Design the upper half of a vacuum oven's chamber, which is 500 mm wide, 495 mm high and 495 mm deep inside. It meets the lower half at mid-height and a flat back plate behind, both gas-tight and for good, and a rubber seal is pushed over its front edge. Outside stiffeners, 50 mm wide, stand 57, 207 and 357 mm behind that edge; those on the top are 410 mm long and need a flat seat. Two R1/8 pipe nipples screw into the left wall, 132 mm behind the front edge and 108 mm below the inside top, and 282 mm behind and 166 mm below. The atmosphere presses from outside with 1 bar, at up to 200 °C, and the inside is wiped with water and ethanol.

Pressure sets the wall and the stiffeners set the corners. I use 5 mm 304 stainless, which welds well and bears water and ethanol. Between stiffeners 150 mm apart, a strip of wall sees 0.101 x 150²/8 over 5²/6, or 68 MPa, against a yield of 205 MPa cold and roughly 140 MPa at 200 °C.

One laser-cut sheet is rolled at two corners into a U, so the seams with the lower half lie on the flat sides. The inside radius is 40 mm, eight thicknesses: it needs no forming die, wipes out easily, and leaves 420 mm of flat top for the 410 mm stiffeners. The two pipe holes are tapped straight into the wall, where 5 mm gives more than five threads, so no bosses are welded on. The sheet is polished, and passivated after welding.

CAD program (build123d, mm):

```python
"""Chamber top. The origin is the middle of the top's outer face: the inside top lies at z = -5, the front edge at y = -247.5, the left wall toward -x.
VENT_LINE and GAUGE_LINE are in the oven's own frame, with y from the door's face and z from the floor; line_ports() brings them to this origin."""

from build123d import *

W, H = 810, 657
CASTOR_H = 70
ZC = CASTOR_H + H / 2
DOOR_W = 660
COLUMN_W = 147
XC, XK = (W - DOOR_W) / 2, (COLUMN_W - W) / 2  # middles of door and column
ROOM_W, ROOM_H, ROOM_D, ROOM_R, ROOM_T = 500, 495, 495, 40, 5
RIM_Y = 48
OUT_X, OUT_Z = ROOM_W / 2 + ROOM_T, ROOM_H / 2 + ROOM_T
GAUGE_Z = 609
GAUGE_DEPTH = 27.5
GAUGE_SQUARE = (14, 8)
GAUGE_THREAD = 11
XV = -301
VENT_Z = 538
VENT_END = -50
G18 = (9.73, 0.907)
SEAL_T = 1.5
LINE_IN = 15
EXTENSION_L = 70
LINE_X = XC - OUT_X - EXTENSION_L - LINE_IN
GAUGE_END = GAUGE_DEPTH + GAUGE_SQUARE[1] + GAUGE_THREAD
GAUGE_SOCKET = 11
GAUGE_FITTING = GAUGE_END + SEAL_T - GAUGE_SOCKET
VENT_LINE = [(LINE_X, 180, VENT_Z), (XV, 180, VENT_Z), (XV, LINE_IN - VENT_END, VENT_Z)]
GAUGE_LINE = [(LINE_X, 330, 480), (XK, 330, 480), (XK, 330, GAUGE_Z), (XK, GAUGE_FITTING + 20, GAUGE_Z)]
DOWN = (Align.CENTER, Align.CENTER, Align.MAX)
CUT = Mode.SUBTRACT


def facing(z_dir, x_dir):
    return lambda x=0, y=0, z=0: Plane((x, y, z), x_dir, z_dir).location


left = facing((-1, 0, 0), (0, -1, 0))


def flange(length, depth, t, r, wing=0):
    """A flange that leaves the sheet along the x axis and folds down. Its wings close a corner."""
    with BuildPart() as part:
        with BuildSketch(Plane.YZ):
            with Locations((0, -r - t)):
                Circle(r + t)
                Circle(r, mode=CUT)
                Rectangle(r + t, r + t, align=Align.MIN, mode=Mode.INTERSECT)
        extrude(amount=length / 2, both=True)
        with Locations((0, r + t / 2, -r - t)):
            Box(length + 2 * wing, t, depth - r - t, align=DOWN)
    return part.part


def channel(length, w, depth, t, r):
    """A sheet under z = 0, with two flanges along x folded down."""
    with BuildPart() as part:
        Box(length, w - 2 * (r + t), t, align=DOWN)
        for turn in (0, 180):
            add(Rot(Z=turn) * Pos(0, w / 2 - r - t) * flange(length, depth, t, r))
    return part.part


def cut(plane, points, d, depth=20):
    """Holes through one wall, at points of the plane that lies on it."""
    with Locations(*[plane * Pos(*p) for p in points]):
        Cylinder(d / 2, depth, mode=CUT)


def make_chamber_bottom():  # at the rim, where the gasket seals, the seams are dressed flush and the edges rounded
    with BuildPart() as half:
        add(Rot(Z=90) * channel(ROOM_D, 2 * OUT_X, OUT_Z, ROOM_T, ROOM_R))
    return half.part


def line_ports():
    return [(-OUT_X, y - RIM_Y - ROOM_D / 2, z - ZC - OUT_Z) for _, y, z in (VENT_LINE[0], GAUGE_LINE[0])]


with BuildPart() as half:
    add(make_chamber_bottom())
    for at in line_ports():  # tapped Rp1/8
        cut(left(*at), [(0, 0)], G18[0])

result = half.part
```
